Top closure for a hydraulic oil tank that runs brim-full, and at the same time the deck on which two fuel tanks stand. 60 a year.

Datum: the front wall's outer face, at mid-width. x to the rear.
- The tank's walls are 3 mm. Outside, they span x = 0 to 455. The front and rear walls run from y = -268 to +268; the side walls are set in between them, with their outer faces at y = +/-263.5. A baffle stands under the lid at x = 260.
- Upright stop bars for the fuel tanks stand on the lid. The outermost faces are at x = -16.4 and y = +/-272.4.
- An expansion header stands on it, x = 392 to 458 and 290 mm wide, centred. Oil and air must pass into it.
- A return filter screws into an M33 socket, 45 mm outside, at x = 420, y = -190. Its 28 mm pipe hangs into the oil.
- Each fuel tank weighs 14 kg full, on a foam mat of 160 x 512 mm; allow 3 g.

It must be oil-tight.

What stands on the lid sets its outline, not the tank below. It overhangs the front wall by 18 mm and the side walls by 12.5 mm to carry the stop bars, and the rear wall by 5 mm, where the header's back edge lands. That makes a flat sheet of 478 x 552 mm, and the overhang leaves a ledge for a weld all round.

It is laser-cut from 3 mm S235, as thick as the walls. There are only two holes: 35 mm under the return socket, which clears the M33 thread, and 40 mm into the header.

The largest open span is 255 mm, from front wall to baffle. A fuel tank at 3 g presses with 412 N on its mat, or 5.0 kPa. As a long plate on free edges that gives 0.75 x 0.0050 x 255² / 3² = 27 MPa.

CAD program (CadQuery, mm):

```python
"""Oil tank lid. The origin lies 240 behind the brief's datum, on the lid's underside; z points up."""

import cadquery as cq

OIL_T = 3
OIL_FRONT = -240
OIL_REAR = 215
OIL_HALF = 268
LID_LIP = (18, 5, 8)
HEADER_X = 185
HEADER_HOLE = 40
SOCKET_THREAD = 33
RETURN_AT = (180, -190)

front, rear, half = OIL_FRONT - LID_LIP[0], OIL_REAR + LID_LIP[1], OIL_HALF + LID_LIP[2]

lid = (
    cq.Workplane("XY")
    .center((front + rear) / 2, 0)
    .rect(rear - front, 2 * half)
    .extrude(OIL_T)
    .edges("|Z")
    .fillet(4)
)
holes = (
    cq.Workplane("XY")
    .moveTo(*RETURN_AT)
    .circle((SOCKET_THREAD + 2) / 2)
    .moveTo(HEADER_X, 0)
    .circle(HEADER_HOLE / 2)
    .extrude(OIL_T)
)

result = lid.cut(holes)
```
